A sheet-metal tray with a drag chain in it runs along the right side of the machine, and its front end points at the operator. Close that end so that nobody catches a leg on it.

Origin: the inner side of the tray, at its front limit, on top of the floor; x points away from the machine, y backward along the tray. The floor is 2 mm thick and will be cut to suit your shape. The outer wall begins at y = 102, stands between x = 147 and 149 and ends at z = 45. On the machine's side the tray may stay open as far as y = 102. Below z = 45 the chain comes no further forward than y = 135. Stay behind y = -10.

It takes knocks from shoes and trolleys, and is painted. One a machine, 200 a year.

What catches a leg is the outer front corner, so I take it away with one large bend. The nose is a single strip of 2 mm DC01, laser cut and then bent in small steps to 96 mm inside radius. It runs straight across the front for about 51 mm, sweeps round and ends at y = 101, just before the outer wall begins.

The strip is 47 mm high, from the floor's underside to the wall's top at z = 45, so the rim runs on at one level. Its outer face lies at x = 149, flush with the wall. Just inside the wall, at x = 146, it would leave the wall's end standing 3 mm outside the nose and facing forward, and a leg that slides along the curve would catch on it. The 1 mm joint between nose and wall is welded shut and ground smooth before painting.

The floor is cut to the inside of the curve and welded to it, which holds the strip against knocks. I ask the tray's designer to let it reach x = 147, with a corner of 96 mm radius, and to run the 1 mm joint on into it as a slit as far as x = 144, so that the wall can be bent up beside it. The chain stays 34 mm behind the nose's end.

The part in FreeCAD (millimetres):

```python
"""Tray nose."""

import math
import FreeCAD as App
import Part
from FreeCAD import Vector

SKIN, SKIN_R = 2, 2  # sheet of the covers and its inner bend radius
TRAY_X = (1056, 1205)
TRAY_RIMS = (27, 47)
TRAY_NOSE = 100

TRAY_W = TRAY_X[1] - TRAY_X[0]

edge = TRAY_W  # flush with the tray's outer wall
inner = TRAY_NOSE - SKIN - SKIN_R
outer = inner + SKIN
centre = Vector(edge - outer, inner, -SKIN)
diagonal = Vector(math.sqrt(0.5), -math.sqrt(0.5), 0)

# Section of the folded sheet
p1 = Vector(0, -SKIN, -SKIN)
p2 = Vector(centre.x, -SKIN, -SKIN)
p3 = Vector(edge, centre.y, -SKIN)
p4 = Vector(edge, TRAY_NOSE + 1, -SKIN)
p5 = Vector(edge - SKIN, TRAY_NOSE + 1, -SKIN)
p6 = Vector(edge - SKIN, centre.y, -SKIN)
p7 = Vector(centre.x, 0, -SKIN)
p8 = Vector(0, 0, -SKIN)

section = Part.Wire([
    Part.LineSegment(p1, p2).toShape(),
    Part.Arc(p2, centre + diagonal * outer, p3).toShape(),
    Part.LineSegment(p3, p4).toShape(),
    Part.LineSegment(p4, p5).toShape(),
    Part.LineSegment(p5, p6).toShape(),
    Part.Arc(p6, centre + diagonal * inner, p7).toShape(),
    Part.LineSegment(p7, p8).toShape(),
    Part.LineSegment(p8, p1).toShape(),
])
nose = Part.Face(section).extrude(Vector(0, 0, TRAY_RIMS[1]))

result = nose
Part.show(result)
```
